The crew wants a place to clip a pennant or a tag on the outermost bend of a tubular steel gantry. Give them a small fixed bracket there.

The tube is 36 mm in diameter, steel, and passes square through the bracket's plane; take its centre as datum. A post, also 36 mm in diameter, rises from the inner side and is welded to the tube in the same plane, so the bracket must start at least 8 mm outward of the datum to clear the post and its weld. The clip grips a flat edge up to 4 mm thick and needs a clear patch of at least 20 x 20 mm below the tube. The bracket should sit on the outer side and reach no further than 65 mm from the datum in any direction, since people walk close by. The load is a fluttering pennant, 20 N at most. Sun, rain and wind. One goes on each side of the gantry, so 80 a year.

A flat plate is all the clip needs. I cut it by laser from 3 mm S235 sheet, which suits the clip and welds to the gantry's tube.

The plate stands across the tube. It is 30 mm wide, from 8 to 38 mm outward, and hangs to 45 mm below the tube's centre. That leaves a patch 30 x 27 mm clear below the tube.

Its inner edge is cut to the tube's own 18 mm radius. That centres the tab, but it can still turn round the tube and slide along it, so hold it upright at the middle of the bend while it is tacked. It offers about 40 mm of saddle to weld along, far more than 20 N asks for.

The outer corners are rounded to 8 mm, and the top slopes down outward, so no sharp point faces passers-by. There is no hole, because the clip grips the edge. It is powder-coated with the gantry.

The part in FreeCAD (millimetres):

```python
"""Wing tab. A small bracket that hangs from the gantry's outermost bend, one on each side.

The origin is the tube's centre, halfway through the plate; x points outward, y up and z along the tube.
"""

import FreeCAD as App
import Part
from FreeCAD import Vector

TUBE_D = 36
SIGN_T = 3

corners = [(8, TUBE_D / 2), (38, 8), (38, -45), (8, -45)]
points = [Vector(x, y, -SIGN_T / 2) for x, y in corners]
part = Part.Face(Part.makePolygon(points + points[:1])).extrude(Vector(0, 0, SIGN_T))

# Round the upright edges, except the top one beside the tube
edges = [e for e in part.Edges if abs(e.CenterOfMass.z) < 0.01 and e.CenterOfMass.y < TUBE_D / 2 - 1]
part = part.makeFillet(8, edges)

part = part.cut(Part.makeCylinder(TUBE_D / 2, 2 * SIGN_T, Vector(0, 0, -SIGN_T)))

result = part
Part.show(result)
```
